A gloved thumb pulls sideways on this piece, with up to 20 N, to release the catch of a rope clamp. It sits in a 4 mm hole through a flat 3 mm lever, and the clamp's frame beside it stands 7.4 mm above the lever's face, so the thumb has to find it past that edge. It is knocked on rock and gets wet, and 8,000 a year are needed.

To be felt beside the frame, the knob is 11 mm high and so stands 3.6 mm above the frame's edge. The top is a 10 mm disc, 2 mm thick and rounded 0.6 mm, on an 8.6 mm stem.

It is headed from 5052 aluminium wire, which is soft enough to upset, and anodised. A 3.9 mm spigot passes through the lever and is spread to 5.85 mm behind it, so there is no thread to shake loose.

The worst pull is at the top: 20 N x 11 mm on the 3.9 mm spigot is 38 MPa, far below the alloy's yield.

The model, in CadQuery:

```python
"""Thumb knob."""

import cadquery as cq

PLAY = 0.1
KNOB_TAIL = 4
PROUD, SET_RATIO = 0.7, 1.5  # in diameters: how far a tail stands out, and how wide it is upset
LEVER_T = 3
KNOB_D = 10
KNOB_STEM = 8.6
KNOB_H = 11
KNOB_RIM = 2
KNOB_ROUND = 0.6


def rivet_tail(d, grip, upset, proud=PROUD):
    """Down from z = 0: upset behind the work, or still straight, with the same volume."""
    tail = cq.Workplane("XY").circle(d / 2).extrude(-(grip if upset else grip + proud * d))
    if upset:
        high = proud * d / SET_RATIO**2
        head = (
            cq.Workplane("XY", origin=(0, 0, -grip))
            .circle(d / 2 * SET_RATIO)
            .extrude(-high)
            .faces("<Z")
            .edges()
            .fillet(high / 2)
        )
        tail = tail.union(head)
    return tail


upset = True

knob = (
    cq.Workplane("XY", origin=(0, 0, KNOB_H))
    .circle(KNOB_D / 2)
    .extrude(-KNOB_RIM)
    .edges("%CIRCLE")
    .fillet(KNOB_ROUND)
)
stem = cq.Workplane("XY").circle(KNOB_STEM / 2).extrude(KNOB_H - KNOB_RIM)
knob = knob.union(stem).union(rivet_tail(KNOB_TAIL - PLAY, LEVER_T, upset))

result = knob
```
